In a robot joint this part leads wires through the motor and carries the output's position back to an encoder. Heights are from the output face, along the axis. At the front it is held in the output flange's 18.2 mm bore, which runs from -2 to 3.5 mm and ends in a flat floor. It then passes through a motor shaft with a bore of 20.5 mm, up to 98 mm, that spins at 3000 rpm and must not touch it. Behind that it carries a magnet ring, 18.2 mm bore and 6.1 mm long, whose near face sits at 98.8 mm and which must come off for service. The ring is held by its own M2.5 set screw, which bears on this part at 100.6 mm and is tightened to only 0.04 N m, with threadlocker. A bundle of four wires 4.9 mm thick runs inside and twists by up to a turn either way. A bought nylon bush for a 16 mm bore is pressed 5 mm into each mouth and rounds it for the wires; it is 14.8 mm inside. Apart from the set screw's push and the ring's inertia there is no load. 300 a year.

The tube has to fit between a wire bundle and a spinning shaft, so its wall is thin: 19 mm outside and 16 mm inside, turned from 6061-T6 bar. That leaves 0.75 mm all round to the motor shaft, and plenty of room for the bundle to twist.

The front end is 18.24 mm, a 0.04 mm press fit in the flange. Its shoulder stops on the flange's floor at 3.5 mm and sets the height. The rear end is 18.16 mm, so the magnet ring slides on and off by hand. A second shoulder at 98.8 mm gives the ring its place. The wall under the ring's set screw is only 1.08 mm, so the screw is tightened lightly and threadlocker keeps it.

Overall it is 107.2 mm long and ends 0.3 mm beyond the ring. Both seats have a 0.4 mm lead-in.

CAD program (CadQuery, mm):

```python
"""Large hollow axle."""

import cadquery as cq

SLIP = 0.04
LEAD_IN = 0.4
RING_UP = 14.8
AXLE_UP = 21.2
AXLE_DOWN = 2
seam = 11.5
bulkhead = 84
bearing_w = 7
axle_d, axle_bore, axle_press = 19, 16, 0.04
gear_z = seam - 0.5
front_z = gear_z - bearing_w + 0.5
axle_seat = axle_d - 0.8

seat, top, ring_z = axle_seat + axle_press, bulkhead + AXLE_UP, bulkhead + RING_UP
ring_seat = axle_seat - SLIP

# half section, with a lead-in at each end
axle = (
    cq.Workplane("XZ")
    .polyline([
        (axle_bore / 2, -AXLE_DOWN),
        (seat / 2 - LEAD_IN, -AXLE_DOWN),
        (seat / 2, -AXLE_DOWN + LEAD_IN),
        (seat / 2, front_z - 1),
        (axle_d / 2, front_z - 1),
        (axle_d / 2, ring_z),
        (ring_seat / 2, ring_z),
        (ring_seat / 2, top - LEAD_IN),
        (ring_seat / 2 - LEAD_IN, top),
        (axle_bore / 2, top),
    ])
    .close()
    .revolve(360, (0, 0, 0), (0, 1, 0))
)

result = axle
```
